Close the underside of a small ABS battery case for a toy that runs on water. The opening is 25.4 mm wide and 33.4 mm long with 2.2 mm corners, plus a nose 13.6 mm wide, with 0.6 mm corners, that runs 4.5 mm further; it narrows upward by 0.6° a side. The lid is welded in, flush with the rim. A pouch cell 10 mm thick lies on it, on 0.5 mm tape, with its underside 1.5 mm above the rim's outer face. Beyond the cell, a protection board 13 mm wide has its underside 4.7 mm above that face. The battery connector's centre is 1.9 mm short of the opening's nose end, and plugging in pushes the board down toward the lid. Annual quantity is 100,000.

To weld to the case all round, the lid is the same ABS. It is a 1.0 mm plate, injection moulded with its outer face on the parting line. That uses all the height under the tape and no more.

The plate's edge follows the opening, nose included, with the same 0.6° lean, so its whole outline meets the wall. At the opening's own size it would only touch there, and a tight ultrasonic shear weld needs 0.2 mm of overlap a side to melt. The edge is therefore 0.2 mm larger than the opening all round. A 0.3 mm chamfer at its upper rim leads it in, with 0.1 mm to spare a side.

One rib stands on the plate directly under the connector's centre. It is 10 mm long across the nose and 1.0 mm thick at its top, and it ends 4.5 mm above the outer face, 0.2 mm under the protection board. When the battery is pushed home, the board comes to rest on this rib, and the cell's thin tabs do not carry the plug's force. The rib thickens toward its foot so that it leaves the mould.

CAD program (CadQuery, mm):

```python
"""Battery lid. Its outer face lies at z = 22, and the opening's nose end at y = 19.2."""

import math

import cadquery as cq

PACK_W = 27.4
PACK_L = 35.4
PACK_Y = -2
PACK_R = 3.2
PACK_Z = 22
PACK_WALL = 1.0
PACK_DRAFT = 0.6
PACK_NOSE_W, PACK_NOSE_L, PACK_NOSE_R = 15.6, 4.5, 1.6
PACK_ENDS = {-1: PACK_Y - PACK_L / 2, 1: PACK_Y + PACK_L / 2 + PACK_NOSE_L}
LID_TOP = PACK_Z + PACK_WALL
WELD, WELD_LEAD = 0.2, 0.3  # the lid's edge is a shear joint all round: overlap that melts, on each side, and the chamfer that leads it in
CELL_T = 10
CELL_L = 33
GUARD_L = 4.5
GUARD_T = 3.6
CELL_PAD = (18, 26, 0.5)
CELL_Z = LID_TOP + CELL_PAD[2]
POWER_L = 3.2
CELL_Y = PACK_Y + CELL_L / 2  # where cell and protection board meet
POWER_Y, GUARD_Z = CELL_Y + GUARD_L - POWER_L / 2 - 0.1, CELL_Z + (CELL_T - GUARD_T) / 2
GUARD_RIB, GUARD_PLAY = (10, 1.0), 0.2  # the rib under the protection board takes the connector's push


def pad(w, y0, y1, z0, z1, r):
    """A block with this rounded outline at z0, narrowing toward z1."""
    outline = cq.Sketch().rect(w, y1 - y0).vertices().fillet(r).reset()
    return (
        cq.Workplane("XY", origin=(0, (y0 + y1) / 2, z0))
        .placeSketch(outline)
        .extrude(z1 - z0, taper=PACK_DRAFT)
    )


def bay(grow, z0, z1):
    """The battery module's outline with its nose, grown by so much."""
    body = pad(PACK_W + 2 * grow, PACK_ENDS[-1] - grow, PACK_Y + PACK_L / 2 + grow, z0, z1, PACK_R + grow)
    nose = pad(PACK_NOSE_W + 2 * grow, PACK_Y, PACK_ENDS[1] + grow, z0, z1, PACK_NOSE_R + grow)
    return body.union(nose)


def pack_room(z1, grow=0.0):
    """The case's opening up to z1, grown by so much."""
    return bay(grow - PACK_WALL, PACK_Z, z1)


def guard_rib(y, z0, z1):
    """The rib from its foot at z0 to its tip at z1, where it has its nominal size."""
    w, t = GUARD_RIB
    flare = 2 * (z1 - z0) * math.tan(math.radians(PACK_DRAFT))
    return (
        cq.Workplane("XY", origin=(0, y, z0))
        .rect(w + flare, t + flare)
        .extrude(z1 - z0, taper=PACK_DRAFT)
    )


lid = (
    pack_room(LID_TOP, WELD)
    .faces(">Z")
    .edges()
    .chamfer(WELD_LEAD)
    .union(guard_rib(POWER_Y, LID_TOP, GUARD_Z - GUARD_PLAY))
)

result = lid
```
